Four removable arms, each carrying suction pads, bolt to the frame of a glass lifter. I need the frame's side of that joint, 120 pieces a year.

It sits centrally on the rear of an upright 63.5 mm wide. The arm arrives with its own plate, drilled 13.5 mm on a 152.4 mm square, and must fit upright or turned by 90 degrees. M12 bolts go in from the frame's side, nuts on the arm's side. One person hangs the arm, so the bolts must stay put by themselves while he does it.

Each arm carries 3.1 kN of glass, acting parallel to the joint and 97.5 mm behind it, in any direction as the frame turns. Outdoors. The tumbler takes up to 300 mm.

Hanging an arm single-handed settles the detail: the four holes are tapped M12 right through, so the bolts stand like studs while the arm is pushed over them. The threads do only that. Bolt heads and nuts clamp the joint and carry the load.

The plate is 203 mm square, which leaves 25 mm of steel outside each bolt centre and suits the arm in both positions. It is S355, cut by laser, drilled and tapped in a jig, with 8 mm corners, small enough to tumble, and is then welded to the upright.

Thickness follows from the pull on the bolts. The offset glass makes 3,100 × 0.0975 = 302 N·m, or about 1 kN on each of two bolts. Partway through a turn the load lies along the plate's diagonal, and one corner bolt takes the most: 302 / 0.2155 = 1.4 kN. The bolts sit 44 mm outside the upright, so each bends half the plate's width: 1,400 × 44 / 609 = 101 MPa at 6 mm, well under the 355 MPa at which S355 yields.

The part in OpenSCAD (millimetres):

```openscad
// Mount plate. Its threads only keep the four bolts standing while an arm is hung on them; heads and nuts take the load.

$fn = 96;

M12 = 12;
PLATE_T = 6;
// a square pattern: an arm bolts on upright or turned by 90 degrees
MOUNT = 203;
MOUNT_BOLTS = 152.4;
corner = 8;
eps = 1;

module rounded_square(size, r) {
    offset(r = r)
        square(size - 2 * r, center = true);
}

module mount_bores() {
    for (sx = [-1, 1], sy = [-1, 1])
        translate([sx * MOUNT_BOLTS / 2, sy * MOUNT_BOLTS / 2, -eps])
            cylinder(d = M12, h = PLATE_T + 2 * eps);
}

difference() {
    linear_extrude(height = PLATE_T)
        rounded_square(MOUNT, corner);
    mount_bores();
}
```
